Behind the pilot's head in our small multicopter, four roll legs of 20 mm square aluminium tube lean together and end at one level. Your part closes that top, ties the legs and carries the navigation gear.

Datum: the centre of the satellite receiver, x to the right and y forward. The legs' outer corners are at (±95, 10) and (±75, -60).

It carries:
- the receiver, on M4 screws from below at (18, 25) and (-18, -25), with two plugs pointing down within 9 mm of the datum;
- its cover, on four M4 screws from below at (±38, ±40);
- a whip aerial with an M6 stud, hanging down at (-86, 55).

If the craft tips over, its 2.4 kN may rest here. It stands in sun and rain. 100 a year.

The legs take the tip-over load mostly end-on. They lean together, so it pushes their tops toward each other, and the cap has to hold them apart. A flat plate does that, and it can be welded all round each leg. I use 5 mm of 6061-T6, which welds well to the aluminium tubes.

The tip-over load also sets the thickness. Once the cover is crushed, the 2.4 kN presses on the receiver, 56 mm wide, in the middle of a gap of about 130 mm between the left and right legs. That bends the plate with 1.2 kN x (65 - 14) mm = 61 N m. Across the middle hole 119 x 5 mm of metal is left, so the stress is 123 MPa, and 6061-T6 yields at 240 MPa. A 3 mm plate would reach 343 MPa and fold.

The thickness asks two things of the neighbours' designers. The M4 screws for the receiver and the cover must be 10 mm long, not 8, so that 5 mm of thread still holds. The aerial's M6 stud must be 10 mm long too: at 8 mm it would end inside its 3.2 mm nut.

The outline follows the legs and stands about 6 mm outside their corners, which leaves a ledge for the weld bead. Ahead of the legs it runs on to y = 70, to carry the front cover screws and the aerial. The corners are rounded to 6 mm.

An 18 mm hole in the middle passes the receiver's plugs. The screw holes are 4.5 mm and the aerial's is 6.6 mm, so they forgive small errors after welding.

Everything is in one plane, so a laser cuts the whole part in one go with no fold or machining. It is coated together with the welded frame.

CAD program (build123d, mm):

```python
"""Apex cap."""

from build123d import *

PYRAMID_FRONT = -485
APEX_HALF = 95
M4_HOLE = 4.5
M6_HOLE = 6.6
CAP_T, CAP_FRONT, CAP_REAR = 5, -425, -562  # at 3 thick it would yield in a tip-over
DOME_Y = -495
DOME_LEGS = (38, 40)
HANGING_AERIAL = (-86, -440)
NAVIGATOR = (56, 70, 45)
SIDES = (1, -1)


def feet(size, inset=10):
    """Two tapped holes across a unit's base."""
    return [(k * (size[0] / 2 - inset), k * (size[1] / 2 - inset)) for k in (1, -1)]


DOME_FEET = [(i * DOME_LEGS[0], j * DOME_LEGS[1]) for i in SIDES for j in SIDES]

with BuildPart() as cap:
    with BuildSketch() as outline:
        right = [(APEX_HALF - 14, CAP_REAR - DOME_Y), (APEX_HALF + 6, PYRAMID_FRONT - DOME_Y), (APEX_HALF + 6, CAP_FRONT - DOME_Y)]
        Polygon(*right, *((-x, y) for x, y in reversed(right)), align=None)
        fillet(outline.vertices(), 6)
        Circle(9, mode=Mode.SUBTRACT)  # for the navigator's plugs
        with Locations(*DOME_FEET, *feet(NAVIGATOR)):
            Circle(M4_HOLE / 2, mode=Mode.SUBTRACT)
        with Locations((HANGING_AERIAL[0], HANGING_AERIAL[1] - DOME_Y)):
            Circle(M6_HOLE / 2, mode=Mode.SUBTRACT)
    extrude(amount=CAP_T)

result = cap.part
```
